This wall closes the battery side and part of the nose of the box round a pallet truck's steered drive wheel, and helps to carry the wheel's 5.1 kN into the frame; 200 a year, indoors. With x from the load face, y from the centreline and z from the floor, it meets the bulkhead at x -12, the top plate at z 253, the opposite wall at y 28, the cover at x -368.5 and the belly plate at z 30, screwed at x -90 and -310, while the battery begins at y 146. The battery's shelf, 8 thick, is welded to its outside at z 120 to 128. About x -190, y 0 the drive reaches 167 toward the nose and 127 toward the battery; the steering motor's bracket, which stands still, reaches y 135.4 at z 203 to 253; a 65 square scanner, corners rounded 20, stands diagonally at x -344, y 178.5; grommets for 32, 32 and 25 holes sit at x/z -38/54, -272/70 and -290/180, and M5 nose screws at y/z 60/48 and 55/185.

The wall must wrap round a swinging drive, leave a corner free for the scanner and be welded to its neighbours. I laser cut it from 8 mm S235 and bend it twice by 45°, with an inner radius of 20. This cuts 35 mm off the corner each way, which clears the scanner outside. The nose's inner face lies 170.5 mm from the steering axis, 3.5 beyond the drive's sweep. The battery side's inner face, at y 136, clears the steering motor's bracket by only 0.6 mm, so a stop in the welding jig must keep that face from moving inward.

The thickness also serves the screws. The belly plate's M4 threads go 13 mm up into the lower edge, with 2 mm of steel on each side, and the nose's M5 threads have the full 8 mm. No welded nuts are needed.

The wall stands from z 30 to 253 and ends at y 28, on a flat part of the nose, where a butt weld joins it to the opposite wall. The three cable holes are cut with the outline, to suit their grommets.

The part in CadQuery (millimetres):

```python
"""Battery wall."""

import math

import cadquery as cq

BODY_L = 370
PANEL_T = 2
SHELL_T = 1.5
BULKHEAD_T = 10
BULKHEAD_BACK = -PANEL_T - BULKHEAD_T
BOX_T, BOX_RIGHT, BOX_Z, BOX_R = 8, 144, 30, 20
BOX_RIGHT_CORNER = 35  # cut off at 45 degrees, to make room for the scanners
BOX_BACK, BOX_SEAM = SHELL_T - BODY_L, 28
TOP_Z = 253
BELLY_TAP_L = 13
BELLY_SCREWS = [(x, BOX_RIGHT - BOX_T / 2) for x in (-90, -310)]
BUMPER_Z = 48
BUMPER_SCREW_Y = 60
CHARGE_Z = 185
CHARGE_SCREW_Y = 55
WIDE_WAY_D = 32
WAY_D = 25

NOSE_SCREWS = [(BUMPER_SCREW_Y, BUMPER_Z), (CHARGE_SCREW_Y, CHARGE_Z)]
BOX_WAYS = {WIDE_WAY_D: [(-38, 54), (-272, 70)], WAY_D: [(-290, 180)]}

miter = BOX_T * math.tan(math.radians(22.5))
outer = [(BOX_BACK + BOX_RIGHT_CORNER, BOX_RIGHT), (BOX_BACK, BOX_RIGHT - BOX_RIGHT_CORNER)]
inner = [(outer[0][0] + miter, BOX_RIGHT - BOX_T), (BOX_BACK + BOX_T, outer[1][1] - miter)]
plan = [
    (BULKHEAD_BACK, BOX_RIGHT),
    *outer,
    (BOX_BACK, BOX_SEAM),
    (BOX_BACK + BOX_T, BOX_SEAM),
    *inner[::-1],
    (BULKHEAD_BACK, BOX_RIGHT - BOX_T),
]


def upright_edges(corners):
    """Selects the upright edges at two corners of the plan."""
    a, b = [cq.selectors.NearestToPointSelector((x, y, (BOX_Z + TOP_Z) / 2)) for x, y in corners]
    return a + b


half = (
    cq.Workplane("XY", origin=(0, 0, BOX_Z))
    .polyline(plan)
    .close()
    .extrude(TOP_Z - BOX_Z)
    .edges(upright_edges(outer))
    .fillet(BOX_R + BOX_T)
    .edges(upright_edges(inner))
    .fillet(BOX_R)
)

for d, places in BOX_WAYS.items():
    half = half.cut(cq.Workplane("XZ", origin=(0, BOX_RIGHT, 0)).pushPoints(places).circle(d / 2).extrude(BOX_T))

half = half.cut(cq.Workplane("YZ", origin=(BOX_BACK, 0, 0)).pushPoints(NOSE_SCREWS).circle(5 / 2).extrude(BOX_T))
half = half.cut(cq.Workplane("XY", origin=(0, 0, BOX_Z)).pushPoints(BELLY_SCREWS).circle(4 / 2).extrude(BELLY_TAP_L))

result = half
```
